Four motor leads climb the side of a robot's elbow housing and turn inward over its top to reach their motors. Something must hold them on the way.

Datum: the lower of two M6 threads in the housing's vertical side. The other is 25 mm above it.

1. The side is flat from 21 mm below the datum to 72 mm above, then rounds off with a 42 mm radius. The housing's top is at 117 mm.
2. The bundle comes up from below about 50 mm off the face.
3. It is held by a bought 30 mm cable clip with one M6 bolt and a lock nut 7 mm high. The clip's centre lies 16.5 mm above its seat and 25 mm beside the bolt. The bolt belongs about 80 mm above the datum.
4. The leads must not rub on a cut edge as they turn inward.
5. The elbow swings at up to 185°/s in a dusty hall. Make 300 a year.

The clip belongs where the housing already rounds away, and well off its face, so the bracket is a stepped strip. It is laser-cut from 4 mm S235, 34 mm wide and 62 mm at its top, and bent three times.

The first leg takes the two screws on the flat. A short step leads outward, and the third leg climbs with its outer face 29 mm off the housing. The clip then holds the bundle 45.5 mm out, close to the line on which it arrives. Behind that leg there are 25 mm of room, enough for the nut and for the 10 mm spanner that holds it.

At the top the strip turns inward for the last time, level with the housing's top, to give the leads a bend of 8 mm radius to turn over. A strip 34 mm wide all the way up misses them: the bundle's centre lies 25 mm beside the bolt and such a strip ends at 17 mm, so the leads turn in across its long cut edge. The bundle reaches 40 mm from the bolt. The top is therefore widened on the clip's side, which is -y in the program, to 45 mm from the bolt, from 12 mm above the bolt, round the bend and to the end of the last leg. The leads also pass the lower edge of the wide part, but the clip, close below it, holds them 1.5 mm off the face there.

The clip's hole is drilled after bending, because the two bends between it and the screws add up their errors. The strip is tumbled and powder-coated.

CAD program (FreeCAD, mm):

```python
"""Side bracket. x climbs the housing's side from the strip's lower end, 10 mm below the datum; z leads outward from the side."""

import FreeCAD as App
import Part
from FreeCAD import Vector

T, WIDTH = 4, 34
LEGS, BENDS = (48, 13, 58, 26), (90, -90, -90)
HOLES = [(10, 0, 6.6), (35, 0, 6.6)]
CLIPS, CLIP_CLEAR, CLIP_LEG = [(30, 0)], 6.6, 2  # ISO 273
TOP_START, TOP_REACH = 12, 45  # the wide top that the leads turn over: how far above the clip's bolt it starts, and how far beside the bolt it reaches, toward -y


def around_bend(place, length, angle, turn):
    """The strip's underside after the given part of the bend that follows a straight."""
    centre = 2 * T if angle > 0 else -T
    hinge = App.Placement(Vector(length, 0, centre), App.Rotation(Vector(0, 1, 0), -turn))
    return place * hinge * App.Placement(Vector(0, 0, -centre), App.Rotation())


def strip_legs():
    """Where each straight starts, on the strip's underside: its z looks through the strip."""
    places = [App.Placement()]
    for length, angle in zip(LEGS, BENDS):
        places.append(around_bend(places[-1], length, angle, angle))
    return places


legs = strip_legs()


def long_side(z):
    """The profile's edges at that height in the strip, from its lower end to its far end."""
    edges = []
    for i, (place, length) in enumerate(zip(legs, LEGS)):
        edges.append(Part.LineSegment(place.multVec(Vector(0, 0, z)), place.multVec(Vector(length, 0, z))).toShape())
        if i < len(BENDS):
            angle = BENDS[i]
            points = [around_bend(place, length, angle, turn).multVec(Vector(0, 0, z)) for turn in (0, angle / 2, angle)]
            edges.append(Part.Arc(*points).toShape())
    return edges


def end(place, x):
    """The profile's edge through the strip's thickness."""
    return Part.LineSegment(place.multVec(Vector(x, 0, 0)), place.multVec(Vector(x, 0, T))).toShape()


# side profile, in the XZ plane
edges = long_side(0) + [end(legs[-1], LEGS[-1])] + long_side(T)[::-1] + [end(legs[0], 0)]
profile = Part.Face(Part.Wire(edges))
profile.translate(Vector(0, -TOP_REACH, 0))
strip = profile.extrude(Vector(0, TOP_REACH + WIDTH / 2, 0))

top = legs[CLIP_LEG].multVec(Vector(*CLIPS[0], 0)).x + TOP_START
strip = strip.cut(Part.makeBox(top + 1, TOP_REACH + 1 - WIDTH / 2, 40, Vector(-1, -TOP_REACH - 1, -1)))  # below its top the strip keeps its plain width

drills = [Part.makeCylinder(d / 2, T, Vector(u, v, 0)) for u, v, d in HOLES]
# Drilled after bending.
drills += [Part.makeCylinder(CLIP_CLEAR / 2, T, legs[CLIP_LEG].multVec(Vector(u, v, 0))) for u, v in CLIPS]
for drill in drills:
    strip = strip.cut(drill)

result = strip
Part.show(result)
```
